This part joins a stepper motor to the end of a slotted rail and also stops the carriage. Take the datum where the rail's end meets the centre line of its side slot.

The part lies on the rail's side face. The slot takes M5 tee nuts. The motor sits behind the part with its axis on the slot line, 21.5 mm beyond the rail's end. It has a NEMA 17 face: 42 mm square, four M3 threads 4.5 mm deep on a 31 mm square, and a pilot 22 mm in diameter and 2 mm high.

The belt runs 10 mm in front of the rail's side face and pulls toward the rail with up to 55 N. The carriage plate travels 12.5 to 15.5 mm above the slot line. Its edge ends its stroke 41 mm inside the rail's end and must be stopped just after that. We build 300 a year for indoor use.

Every interface lies in one plane, so a flat laser-cut plate in 6061-T6 is enough, anodised black. It is 3 mm thick, which takes in the whole 2 mm pilot.

It reaches 40 mm along the rail, so its end edge meets the carriage 1 mm after the stroke. At 40 mm high it stands 20 mm above the slot line. With R4 corners, the edge is still straight where the carriage plate strikes, up to 15.5 mm.

The pilot hole is 22.2 mm and centres the motor. The four screw holes are 3.4 mm. Two 5.2 mm holes on the slot line, 10 and 30 mm from the rail's end, hold the plate. Four more lie 10 mm above and below them.

The weakest section is at the pilot, with 17.8 mm of width left. Ignoring the motor's own flange, the belt bends it to 55 × 11.5 / (17.8 × 3² / 6) = 24 MPa, far below yield.

CAD program (CadQuery, mm):

```python
"""Motor plate."""

import cadquery as cq

M3_CLEAR = 3.4
M5_CUT = 5.2
PLATE_T = 3
END_PLATE_H, END_PLATE_CORNER = 40, 4
END_PLATE_LAP = 40
END_HOLE_COLUMNS, END_HOLE_ROWS = (10, 30), (-10, 0, 10)  # from the plate's origin
MOTOR_REACH, MOTOR_PLATE_REACH = 21.5, 42.5  # beyond the rail's end
PILOT_HOLE = 22.2  # NEMA 17 pilot
MOTOR_HOLES = 31

rail_holes = [(x, y) for x in END_HOLE_COLUMNS for y in END_HOLE_ROWS]

# NEMA 17 face: pilot, and four M3 on a 31 square.
screws = [(-MOTOR_REACH + i * MOTOR_HOLES / 2, j * MOTOR_HOLES / 2) for i in (-1, 1) for j in (-1, 1)]

plate = (
    cq.Workplane("XY")
    .center((END_PLATE_LAP - MOTOR_PLATE_REACH) / 2, 0)
    .box(MOTOR_PLATE_REACH + END_PLATE_LAP, END_PLATE_H, PLATE_T, centered=(True, True, False))
    .edges("|Z")
    .fillet(END_PLATE_CORNER)
    .faces(">Z")
    .workplane(origin=(0, 0, 0))
    .pushPoints(screws)
    .hole(M3_CLEAR)
    .pushPoints([(-MOTOR_REACH, 0)])
    .hole(PILOT_HOLE)
    .pushPoints(rail_holes)
    .hole(M5_CUT)
)

result = plate
```
